The front of our round robot needs a band that closes the gap between its body panel and the floor, and takes kicks: say 150 N from a shoe. Heights are from the floor, radii from the robot's axis.

The band spans 54 degrees either side of straight ahead, where it meets its neighbours. Its outside is flush with the body at radius 225. The panel above ends at height 115, with an inner tongue between radii 222 and 223.4 that reaches down to 112. The steel base plate has its underside at 100 and M4 threads at radius 207, 40 and 145 mm either side of centre. Hide everything above 80 mm, but leave 60 mm free for sills.

At the top of its stroke a caster wheel reaches radius 221.6 at height 71. 1,000 a year; the band comes off for battery changes.

Kicks and regular removal call for something tough that springs back, so it is moulded in ABS with a 3 mm wall. At 54 degrees from centre the wall still lies 36 degrees off a straight forward pull, so the wall leaves its mould without sticking. Plain tabs would not: their top and bottom faces would lie along the pull, up to 35 mm deep and without draft. So the tabs' undersides rise 1 degree toward their tips, and the mould's core draws back half a degree upward, which gives each face half a degree. Their upright holes lie across the pull, and are drilled in a jig after moulding, which saves the slides.

It runs from height 71 to 114.7. The top is a half lap: a 1.4 mm outer lip rises in front of the panel's tongue, 0.2 mm clear of it, and hides the joint.

The casters shape the lower edge. A plain 3 mm wall would leave them 0.4 mm at the bottom. A bevel 4 mm high thins the edge to 1.4 mm and opens that gap to 2 mm.

Four tabs, 3 mm thick at their screws, reach under the base plate, so the screws are undone from below. Their 5.4 mm holes give M4 screws 0.7 mm each way to set the band flush, however its moulding shrinkage varies. Without ribs the tabs would be too weak. A 150 N kick at height 75 has a lever of 23.5 mm on a plain tab, and bends its 16 x 3 mm section with about 147 MPa, or half of that if the neighbouring tabs share it; ABS stands about 45 MPa. So each tab has two upright ribs under its sides, 12 mm deep and as long as the tab. They thin from about 2 mm at the wall to 1.4 mm at the tip, half a degree a side, and leave 12 mm between them for the screw's head and key. The ribbed tab is weakest at its screw hole, where the lever is 19.5 mm and the section has a modulus of 152 mm3 and an area of 70 mm2. I estimate 150 x 19.5 / 152 + 150 / 70, or about 21 MPa there, about half of what ABS stands; to be tested.

The ribs end at height 84.5. That is above the caster wheels, which rise to 83 at the top of their stroke, and the forks pass 16 mm beside them.

CAD program (FreeCAD, mm):

```python
"""Front skirt."""

import math
import FreeCAD as App
import Part
from FreeCAD import Vector


def polar(r, angle):
    return r * math.cos(math.radians(angle)), r * math.sin(math.radians(angle))


R = 225
WALL = 3
SKIRT_Z = 71
BAND_Z = 115
SEAM_ANGLE, SEAM_GAP = 54, 0.4
LAP_H, LAP_T, LAP_GAP = 3, 1.4, 0.3  # half lap of shell and skirt
SKIRT_BEVEL = 4  # inside the skirt's lower edge: room for a caster at the top of its stroke
TAB_W, TAB_T, TAB_R, TAB_HOLE = 16, 3, 207, 5.4  # skirt tabs under the base plate; _T at the screws, whose holes are drilled after moulding
TAB_RISE = 1  # degrees, of the tabs' undersides toward their tips: draft
RIB_T, RIB_H = 1.4, 12  # two ribs under each tab, against kicks; _T at the tip
END_TABS = (-145, -40, 40, 145)
BASE_Z = 100


def prism(points, height):
    """Closed outline of 3D points, extruded along z."""
    return Part.Face(Part.makePolygon(points + points[:1])).extrude(Vector(0, 0, height))


def turned(*profile):
    """Round piece from its half section (radius, z)."""
    points = [Vector(r, 0, z) for r, z in profile]
    face = Part.Face(Part.makePolygon(points + points[:1]))
    return face.revolve(Vector(0, 0, 0), Vector(0, 0, 1), 360)


def between_seams(half):
    """Wedge round -y, half degrees to each side, less half the gap at each seam."""
    apex = Vector(0, -SEAM_GAP / 2 / math.sin(math.radians(half)), 0)
    left, right = [apex + Vector(*polar(2 * R, way * half - 90), 0) for way in (-1, 1)]
    return prism([apex, left, right], BAND_Z + 1)


def tab_places(offsets):
    return [(x, -math.sqrt(TAB_R**2 - x**2)) for x in offsets]


def tapered(x, y, root, side, deep):
    """Tab or rib that narrows toward its tip, its underside deep under the base plate at y."""
    length = 45
    tip_y = y + TAB_W / 2 - 1
    tip = root - 2 * length / math.tan(math.radians(side))
    body = prism([
        Vector(x - root / 2, tip_y - length, BASE_Z),
        Vector(x + root / 2, tip_y - length, BASE_Z),
        Vector(x + tip / 2, tip_y, BASE_Z),
        Vector(x - tip / 2, tip_y, BASE_Z),
    ], -deep - 1)
    under = Part.makeBox(TAB_W + 4, 90, 3, Vector(-TAB_W / 2 - 2, -45, -3))
    under.Placement = App.Placement(Vector(x, y, BASE_Z - deep), App.Rotation(Vector(1, 0, 0), TAB_RISE))
    return body.cut(under)


wall = turned(
    (R - WALL, SKIRT_Z + SKIRT_BEVEL),
    (R - LAP_T, SKIRT_Z),
    (R, SKIRT_Z),
    (R, BAND_Z - LAP_GAP),
    (R - LAP_T, BAND_Z - LAP_GAP),
    (R - LAP_T, BAND_Z - LAP_H - 1),
    (R - WALL, BAND_Z - LAP_H - 1),
)
band = wall.common(between_seams(SEAM_ANGLE))

# tabs, then their ribs: both taper toward their tips, to leave the mould
inside = Part.makeCylinder(R - WALL + 0.5, BAND_Z)
tabs = []
for x, y in tab_places(END_TABS):
    tab = tapered(x, y, TAB_W + 3, 88, TAB_T)
    ribs = [tapered(x + aside, y, RIB_T + 0.8, 89.5, TAB_T + RIB_H) for aside in (1 - TAB_W / 2, TAB_W / 2 - 1)]
    hole = Part.makeCylinder(TAB_HOLE / 2, 20, Vector(x, y, BASE_Z - 10))
    tabs.append(tab.multiFuse(ribs).common(inside).cut(hole))

result = band.multiFuse(tabs).removeSplitter()
Part.show(result)
```
